Between the camera's turning arm and its base we need a ring that closes the gap and limits the pan. Datum: top face of the pan shaft's flange (25 mm across, 2 mm thick), up positive.

- Arm core: underside at +2. Three pads, 5.2 mm across at the tip and 5.4 at the root, reach down to the flange on a 9.5 mm radius at 90°, 220° and 320°. Its floor is about 2.8 mm thick there, with a cable hole that narrows upward from radius 5.4 to 5.2.
- Arm casing, two halves: neck of radius 20 ending at -0.5; a collar, radii 15.05 to 16.7, down to -2. The halves must not spread.
- Base: well of radius 19.4, floor at -8, mouth at about -2.4. Two stops, from radius 16 outward, rise to -5 and leave 298° free. The arm turns 268°, its middle at 270°.

Stop torque is 2.5 N m. Wires twist in the cable hole. 100,000 a year.

Black PC-ABS, moulded, is enough because the screws' load does not pass through this part: the core's pads go through three 5.6 mm holes and bear on the metal flange. The same pads key the ring to the arm.

The free arc of 298° less the travel of 268° leaves a lug 30° wide. It lies between radii 16.4 and 18.9 and ends 0.7 mm above the well's floor. At the stop it takes 2.5 N m / 17.6 mm = 142 N. The pads balance both this side force and its torque: if they are equally stiff, about 120 N comes from the one nearer the end of the lug that is struck, 106 N from the other beside the lug and 48 N from the third.

A groove takes the casing's collar. Its outer wall, at radius 16.7, holds the two halves shut. The rim matches the neck's radius of 20.

In the middle a sleeve 3 mm high lines the core's hole with plastic. Its 8 mm bore has a rounded top edge, so the twisting wires do not rub on cast metal. The mould parts at the rim and is gated on the rim's top face, where the arm hides the mark. The neck sits flat on that face, so on a plain rim the gate's stub, some 0.3 mm high, would hold the neck off by as much. The gate is therefore sunk in a dimple 2 mm across and 0.5 mm deep, at radius 18.2 over the lug, where the plastic is thickest.

CAD program (CadQuery, mm):

```python
"""Turntable. The top face of the shaft's flange, the brief's datum, is at z = FLANGE_TOP = 15 here."""

import math

import cadquery as cq

WALL = 2
WELL_R = 19.4
ARM_R = 20
NECK_Z = 45
HUB_R = 15
FERRULE_R = 16.7
FERRULE_H = 1.5
CORE_Z = 47.5
CABLE_HOLE, LINER_R, LINER_H, PAD_D = 8, 5, 3, 5.4
LUG = 30
FLANGE_D = 25
FLANGE_TOP = 15
BOLT_R = 9.5
BOLT_ANGLES = (90, 220, 320)  # uneven, so that shaft, stop lug and arm go together one way only
GATE_R, GATE_D, GATE_DEEP = 18.2, 2, 0.5  # dimple for the gate's stub
PAN_Z = CORE_Z - WALL - FLANGE_TOP


def polar(radius, angle):
    return radius * math.cos(math.radians(angle)), radius * math.sin(math.radians(angle))


BOLTS = [polar(BOLT_R, angle) for angle in BOLT_ANGLES]


def sector(plane, inner, outer, middle, angle):
    """A flat piece of a ring, angle wide about the direction middle."""
    start, end = middle - angle / 2, middle + angle / 2
    return (
        plane.moveTo(*polar(inner, start))
        .lineTo(*polar(outer, start))
        .threePointArc(polar(outer, middle), polar(outer, end))
        .lineTo(*polar(inner, end))
        .threePointArc(polar(inner, middle), polar(inner, start))
        .close()
    )


top, seam, seat, skirt, inner = CORE_Z - PAN_Z, NECK_Z - PAN_Z, FLANGE_D / 2 + 0.3, WELL_R - 0.5, WELL_R - 3
groove = seam - FERRULE_H - 0.1

profile = [
    (0, FLANGE_TOP), (seat, FLANGE_TOP), (seat + 0.1, seam - 3), (inner - 0.1, seam - 3), (inner, seam - 4), (skirt, seam - 4),
    (skirt, seam - 1.4), (ARM_R - 0.2, seam - 1.2), (ARM_R, seam), (FERRULE_R + 0.3, seam), (FERRULE_R, seam - 0.5), (FERRULE_R, groove),
    (HUB_R, groove), (HUB_R - 0.1, top),
    (LINER_R, top), (LINER_R - 0.1, top + LINER_H), (0, top + LINER_H),  # lines the core's hole, in which the harnesses twist
]
table = (
    cq.Workplane("XZ")
    .polyline(profile)
    .close()
    .revolve(360, (0, 0), (0, 1))
    .edges("%CIRCLE")
    .edges(cq.selectors.RadiusNthSelector(-2))
    .fillet(1)
)

lug = sector(cq.Workplane("XY").workplane(offset=seam - 4), inner, skirt, -90, LUG).extrude(-2.8)
table = table.union(lug)

flange_holes = (
    cq.Workplane("XY")
    .circle(CABLE_HOLE / 2)
    .pushPoints(BOLTS)
    .circle(PAD_D / 2 + 0.1)  # keyed on the pads of the arm core, which take the screws' load
    .extrude(2 * top)
)
table = table.cut(flange_holes)

gate_dimple = (  # in the rim's top face over the lug, so that the neck sits flat
    cq.Workplane("XY")
    .workplane(offset=seam - GATE_DEEP)
    .pushPoints([polar(GATE_R, -90)])
    .circle(GATE_D / 2)
    .extrude(2 * GATE_DEEP)
)
table = table.cut(gate_dimple)
table = table.faces(">Z").edges(cq.selectors.RadiusNthSelector(0)).fillet(0.6)

result = table
```
